On the left of a camera bracket, seen from the front, one side piece joins a seat block below to a floor plate 71 mm higher. Use the stand's front face and the seat block's shoulder as datum. The shoulder supports it from 4 to 47 mm forward, and the floor's underside reaches 132 mm forward. M4 threads in the seat block are 5.5 mm up, 17 and 38 mm forward; those in the floor are 65 mm up, 17 and 99 mm forward, in a tongue that hangs 11.5 mm below its underside, with its side flush with the seat block's. The truck's power receptacle, 27 mm in diameter, comes through from behind, centred 41 mm forward and 43.5 mm up. In a road shock the piece carries 125 N down and 250 N of fore-and-aft shear. It is exposed to weather. Yearly need: 100.

Everything it touches lies in one plane or on its two edges, so it is a flat plate: 7.94 mm 6061-T6, laser-cut, drilled on the mill and painted.

The lower edge stands on the shoulder and the upper edge carries the floor, so the downward load goes through the edges and not the screws. The front edge slopes from 47 mm forward at the bottom to 114 mm at the top. That supports the floor well out, and leaves metal round the foremost screw at 99 mm.

Four M4 cap screws sit in counterbores 4.2 mm deep, flush with the outside, and clamp it against the shear. The receptacle passes through a 28 mm hole, which leaves 0.5 mm all round, so the plate never bears on the connector.

The model, in CadQuery:

```python
"""Left gusset, drawn flat: forward is -x, up is y, and the outer face is z = 0."""

import cadquery as cq

PLATE = 7.94  # 5/16 inch plate
CLEAR = {2.5: 2.9, 3: 3.4, 4: 4.5, 5: 5.5, 6: 6.6, 8: 9}
SUNK_D, SUNK_DEPTH = 7.5, 4.2  # counterbore for an M4 cap screw
SHELF_Z = 209.5
SEAT_PAD_T = 3
SEAT_BACK = 4
SEAT_FRONT = 47
SEAT_STEP = 21
SEAT_Z = SHELF_Z + SEAT_PAD_T
FLOOR_Z = 304.5
TONGUE_T = 11.5
GUSSET_TOP, GUSSET_LOW_SCREWS, GUSSET_TOP_SCREWS, GUSSET_EDGE = 114, (-17, -38), (-17, -99), 5.5
INLET_Y = -41
INLET_Z = 277
INLET_D = 27
GUSSET_Z = SEAT_Z + SEAT_STEP
TONGUE_Z = FLOOR_Z - TONGUE_T

GUSSET_SCREWS = [(y, GUSSET_EDGE) for y in GUSSET_LOW_SCREWS] + [(y, TONGUE_Z + GUSSET_EDGE - GUSSET_Z) for y in GUSSET_TOP_SCREWS]

result = (
    cq.Workplane("XY")
    .polyline([(-SEAT_BACK, 0), (-SEAT_BACK, FLOOR_Z - GUSSET_Z), (-GUSSET_TOP, FLOOR_Z - GUSSET_Z), (-SEAT_FRONT, 0)])
    .close()
    .extrude(PLATE)
    .edges("|Z and <X")
    .fillet(1)
    .pushPoints([(INLET_Y, INLET_Z - GUSSET_Z)])
    .circle((INLET_D + 1) / 2)
    .cutBlind(PLATE)
    .pushPoints(GUSSET_SCREWS)
    .circle(CLEAR[4] / 2)
    .cutBlind(PLATE)
    .pushPoints(GUSSET_SCREWS)
    .circle(SUNK_D / 2)
    .cutBlind(SUNK_DEPTH)
)
```
